This wall closes one end of a 2.5 m³ concrete hopper and carries its shafts. Coordinates are (across, up) in mm from the feed roller's axis.

- Side walls' inner faces, mirrored: (105, -186), (190, -50), (190, 150), (575, 1750), (575, 2140).
- Roller, 290 across, and agitator, 476 across at (0, 550), go in from outside. Their cover plates use eight M8 screws on 376 and 526 circles, reaching 8.4 deep.
- Gate shaft: 40 at (170, -220). Its bearing has two M14 bolts 144 apart, at 65° to the horizontal.
- Beam, 100 x 200, centred at (395, 310), pushes up with 120 kN.
- Roller gearmotor at (560, 800): flange 300, neck 130, four M12 on a 265 circle. It must shift to take up one 25.4 chain pitch.
- Cross bar, 50 square, at (-310, -225).
- Upper ribs, 80 square tubes with 5 mm walls, lie along the outside of both sloping side walls and butt against this wall, centred at (±567, 1520).
- Funnel's end sheet, 4 thick, stands on the top edge and leans outward, 190 up in 700.
- Twelve a year.

One laser-cut plate of 10 mm S355 sets the places of the shafts and the gearmotor in a single cut. 10 mm takes the full 8.4 mm of the M8 screws.

The openings are 340 and 490 mm. The roller passes with 25 mm all round and the paddles with 7 mm, and 14 mm of metal remains between each opening and its threads.

The outline follows the hopper and adds what the neighbours need. A step at the rear takes the beam: its top meets the plate's edge, so the 120 kN doesn't hang on welds alone. An ear out to 730 mm carries the gearmotor.

The upper edges stand at 620 mm across, because the upper ribs reach 613. Edges at 590 would close the hopper itself, but leave a gap of up to 18 mm into each tube, where wash water and grout get in. 620 also leaves 7 mm for a weld.

The motor's neck and screws sit in slots with 13 mm of travel, in line with the roller. Moving the motor by 13 mm takes up 26 mm of chain, just over one pitch. The shaft hole has 1 mm of room all round, as the bearing does the centring. The outer edges get a 0.5 mm chamfer for hands and paint.

The part in build123d (millimetres):

```python
"""Left end wall. The roller's gearmotor slides in slots to tighten the chain."""

import math
from collections import namedtuple
from build123d import *

Plate = namedtuple("Plate", "w h t")
Key = namedtuple("Key", "shaft w h depth length")  # DIN 6885 A
FlangeUnit = namedtuple("FlangeUnit", "bore side pitch hole flange height ring pilot pilot_l", defaults=(0, 0))
Rotor = namedtuple("Rotor", "z unit opening stub_from stub_to key")
CLEAR = {4: 4.5, 5: 5.5, 6: 6.6, 8: 9, 10: 11, 12: 13.5, 14: 15.5, 16: 17.5, 20: 22}
EDGE_BREAK = 0.5  # ground on the open edges of the large plates, for hands and paint
HOPPER_W = 1800
HOPPER_PROFILE = [(105, -186), (190, -50), (190, 150), (575, 1750), (575, 2140)]
MOUTH_Y, MOUTH_Z = HOPPER_PROFILE[-1]
END_WALL_T = 10
FUNNEL, WING_RISE, FUNNEL_RISE = Plate(3200, 2600, 4), 190, 430
WING_RUN, FUNNEL_RUN = (FUNNEL.w - HOPPER_W) / 2, FUNNEL.h / 2 - MOUTH_Y
FUNNEL_Z = MOUTH_Z + FUNNEL.t * FUNNEL_RUN / math.hypot(FUNNEL_RUN, FUNNEL_RISE)
END_WALL_TOP = FUNNEL_Z - FUNNEL.t * WING_RUN / math.hypot(WING_RUN, WING_RISE)
END_WALL = [(-620, END_WALL_TOP), (-620, 650), (-350, 50), (-350, -280), (-290, -340), (225, -340), (225, 10), (345, 110),
            (345, 410), (445, 410), (730, 630), (730, 970), (620, 1110), (620, END_WALL_TOP)]  # 620 closes the ends of the upper ribs
ROLLER = Rotor(0, FlangeUnit(60, 195, 160, 16, 15, 48, 65, 135, 12), 340, 1038, 1148, Key(55, 16, 10, 6, 100))  # UCFC 212
AGITATOR = Rotor(550, FlangeUnit(80, 240, 200, 20, 18, 58, 83, 170, 16), 490, 1158, 1342, Key(60, 18, 11, 7, 160))  # UCFC 216
ROTOR_PLATE_RIM = 36
ROLLER_DRIVE_AT = (560, 800)
ROLLER_PCD = 265
ROLLER_NECK_D = 130
CHAIN_TAKE_UP = 13
GATE_AT, GATE_SHAFT_D = (170, -220), 40
GATE_UNIT, GATE_UNIT_TILT = FlangeUnit(40, 100, 144, 14, 14, 36, 48), 65  # UCFL 208
X = Vector(1, 0, 0)
Z = Vector(0, 0, 1)
SIDES = (-1, 1)
ON_BASE = (Align.CENTER, Align.CENTER, Align.MIN)


def at(x=0, y=0, z=0, up=Z, right=None):
    """A frame with its z axis along up; where that is level, its y axis points to the roof."""
    if right is None:
        right = X if abs(up.normalized().Z) > 0.999 else Z.cross(up)
    return Plane((x, y, z), x_dir=right, z_dir=up).location


def polar(radius, degrees):
    return radius * math.cos(math.radians(degrees)), radius * math.sin(math.radians(degrees))


def bolt_circle(d, count=4):
    return [polar(d / 2, (k + 0.5) * 360 / count) for k in range(count)]


def spots(points, z=0, up=Z):
    return [at(x, y, z, up) for x, y in points]


def bosses(frames, d, height, mode=Mode.ADD):
    with Locations(*frames):
        Cylinder(d / 2, height, align=ON_BASE, mode=mode)


def holes(frames, d, depth):
    """Holes along the z axis of each frame."""
    bosses(frames, d, depth, Mode.SUBTRACT)


def all_round(plate):
    """The edges of a plate's outline, on both faces."""
    return ShapeList(edge for face in plate.faces().filter_by(Plane.XY) for edge in face.outer_wire().edges())


def cut_plate(sketch, t, *patterns, broken=None):
    """A plate with patterns of holes, each (points, diameter); broken: picks the edges that are chamfered."""
    with BuildPart() as part:
        extrude(sketch, t)
        if broken:
            chamfer(broken(part), EDGE_BREAK)
        for points, d in patterns:
            holes(spots(points), d, t)
    return part.part


CENTRE = [(0, 0)]
GATE_UNIT_HOLES = [polar(side * GATE_UNIT.pitch / 2, GATE_UNIT_TILT) for side in SIDES]


def plate_screws(rotor):
    return bolt_circle(rotor.opening + ROTOR_PLATE_RIM, 8)


def end_wall(blank, *patterns):
    for rotor in (ROLLER, AGITATOR):
        patterns += ([(0, rotor.z)], rotor.opening), ([(y, rotor.z + z) for y, z in plate_screws(rotor)], 8)
    return cut_plate(blank, END_WALL_T, *patterns, ([GATE_AT], GATE_SHAFT_D + 2),
                     ([(GATE_AT[0] + y, GATE_AT[1] + z) for y, z in GATE_UNIT_HOLES], CLEAR[GATE_UNIT.hole]), broken=all_round)


pull = Vector(*ROLLER_DRIVE_AT).normalized()
middle = Vector(*ROLLER_DRIVE_AT) + pull * CHAIN_TAKE_UP / 2
with BuildSketch() as blank:
    Polygon(*END_WALL, align=None)
    for points, d in ((CENTRE, ROLLER_NECK_D + 1), (bolt_circle(ROLLER_PCD), CLEAR[12])):
        with Locations(middle), Locations(*points):
            SlotCenterToCenter(CHAIN_TAKE_UP, d, rotation=X.get_angle(pull), mode=Mode.SUBTRACT)

result = end_wall(blank.sketch)
```
